- Keeps splashes out of the foot of a bench-top robot arm, where a flat cover closes its underside.
- Foot: a machined ring groove about the foot's axis, 92.5 mm inside diameter, 99.5 mm outside diameter, 0.7 mm deep.
- Cover: a flat metal disc of 100 mm. Four M2.5 screws on an 82 mm circle draw it down until it seats on the foot at the groove's mouth.
- The screws lie inside the sealed ring. None passes through the gasket, but their four 2.9 mm countersunk holes go through the cover on the ring's dry side.
- Target for the arm is IP64, indoors. The cover comes off now and then for service.
- 2,000 a year.

The cover stops on metal, so the groove's depth sets the squeeze. A ring 1 mm thick is pressed to 0.7 mm, which is 30%.

It measures 92.8 by 99.2 mm, so it drops into the groove with 0.15 mm free on each side and needn't be stretched. Its section is 3.2 × 1 = 3.2 mm², but the closed groove holds only 3.5 × 0.7 = 2.45 mm². Solid rubber of this size would have nowhere to go and would hold the cover off its seat. Foam gives up volume instead, and closed cells keep it from soaking up water.

A plain flat ring is cut from sheet on a steel-rule die in one stroke. It has no joint that could leak, and no holes, since the screws are inside it.

The ring alone doesn't seal the foot, though. Water under the cover can creep past bare screw heads, through their holes and between the metal faces into the foot, and IP64 then isn't assured. So each of the four heads is bedded in non-hardening sealant, all round its countersink, and again each time the cover has been off. The ring stays as it is, and the model below shows it alone.

The part in CadQuery (millimetres):

```python
"""Foot gasket. The cover squeezes it until it seats on the foot; the cover's screw heads, inside the ring, are bedded in non-hardening sealant."""

import cadquery as cq

GASKET_WIDTH = 3.2
GROOVE_D = 96
FOOT_GASKET = 1

outside = GROOVE_D + GASKET_WIDTH
bore = GROOVE_D - GASKET_WIDTH

result = cq.Workplane("XY").circle(outside / 2).circle(bore / 2).extrude(FOOT_GASKET)
```
